- Carries the rubber pad of a robot gripper and stays parallel as it opens.
- Datum: the front link's pin at (0, 0). x points forward, y away from the gripper's middle, z along the pins.
- The rear link's pin is at (−16, 9.5).
- Both pins are 4 mm across and fixed in the links. They turn here in bronze bushes 6 mm across and 10 mm long.
- Each link's fork has a gap of 11.2 mm, open 9 mm deep round the rear pin and 17 mm round the front one.
- Pad: up to 20 mm wide, on the front end, gripping near x = 26. When shut, the gripper's middle lies at y = −10.4; leave at least 3 mm for rubber.
- Loads at x = 26: 40 N along y, and 15 N along z.
- The pad is glued on, with a rubber peg in each hole of the blade. It must not peel off.
- 6,000 a year.

A small, flat part with two precise holes, 6,000 times a year, is milled from 6061 bar.

It is 11 mm thick, which leaves 0.1 mm to each side of the forks. The outline follows the two bushes with about 1.5 mm of metal round them, so that the finger can turn inside both forks.

In front it thins to a blade 4 mm thick, from y = −2.5 to −6.5. That leaves 3.9 mm to the gripper's middle for rubber. The blade's end is a half circle round x = 26, so no corner cuts into the pad.

Two 3 mm holes at x = 14 and 26 take the pad's rubber pegs, which keep it from sliding and give the glue more area. Straight pegs can pull out, so only the glue keeps the pad from peeling: the blade is roughened and degreased first. The blade is weakest at the first hole: 40 × 12 / (8 × 4² / 6) = 22 MPa, far below what 6061 bears. A 5 mm radius leads the blade's back into the body.

The part in build123d (millimetres):

```python
"""Finger."""

from collections import namedtuple
from build123d import *

Holes = namedtuple("Holes", "at d depth")
OUTER_PIVOT = (63, 17)
INNER_PIVOT = (79, 7.5)
FINGER_T = 11
KNUCKLE = (OUTER_PIVOT[0] - INNER_PIVOT[0], OUTER_PIVOT[1] - INNER_PIVOT[1])
BLADE_Y, BLADE_T, BLADE_END, BLADE_HOLES = -2.5, 4, 26, Holes([(14, 0), (26, 0)], 3, 4)
BUSH_D = 6


def outline(corners, plane=Plane.XY):
    """A closed sketch through (u, v) corners; a third number rounds that corner, or chamfers it if negative."""
    with BuildSketch(plane) as sketch:
        with BuildLine():
            Polyline([c[:2] for c in corners], close=True)
        make_face()
        for u, v, size in (c for c in corners if len(c) == 3):
            corner = sketch.vertices().sort_by_distance((u, v, 0))[0]
            fillet(corner, size) if size > 0 else chamfer(corner, -size)
    return sketch.sketch


def circles(plane, at, diameter):
    with BuildSketch(plane) as sketch:
        with Locations(*at):
            Circle(diameter / 2)
    return sketch.sketch


def drill(plane, at, diameter, depth):
    extrude(circles(plane, at, diameter), -depth, mode=Mode.SUBTRACT)


def level(z):
    return Plane.XY.offset(z)


def flank(side, y):
    """The plane at side * y, facing outward; u is x for the near side (-1) and -x for the far one, v is z."""
    return Plane((0, side * y, 0), x_dir=(-side, 0, 0), z_dir=(0, side, 0))


def finger_side():
    (x, y), end, inside = KNUCKLE, BLADE_END + FINGER_T / 2, BLADE_Y - BLADE_T
    return outline([(x - 4.5, y + 4.5, 4), (x - 4.5, y - 2.5, 4), (2, inside, 4), (end, inside), (end, BLADE_Y), (7, BLADE_Y, 5), (4.5, 3, 2), (x + 1.5, y + 4.5, 4)])


def tongue(plane, start, width):
    """A strip from start to the round end of the finger."""
    with BuildSketch(plane) as strip:
        with Locations((BLADE_END, 0)):
            Circle(width / 2)
            Rectangle(BLADE_END - start, width, align=(Align.MAX, Align.CENTER))
    return strip.sketch


with BuildPart() as finger:
    extrude(finger_side(), FINGER_T, both=True)
    extrude(tongue(Plane.XZ, -BLADE_END, FINGER_T), 20, both=True, mode=Mode.INTERSECT)
    drill(level(FINGER_T / 2), [(0, 0), KNUCKLE], BUSH_D, FINGER_T)
    drill(flank(-1, BLADE_T - BLADE_Y), *BLADE_HOLES)

result = finger.part
```
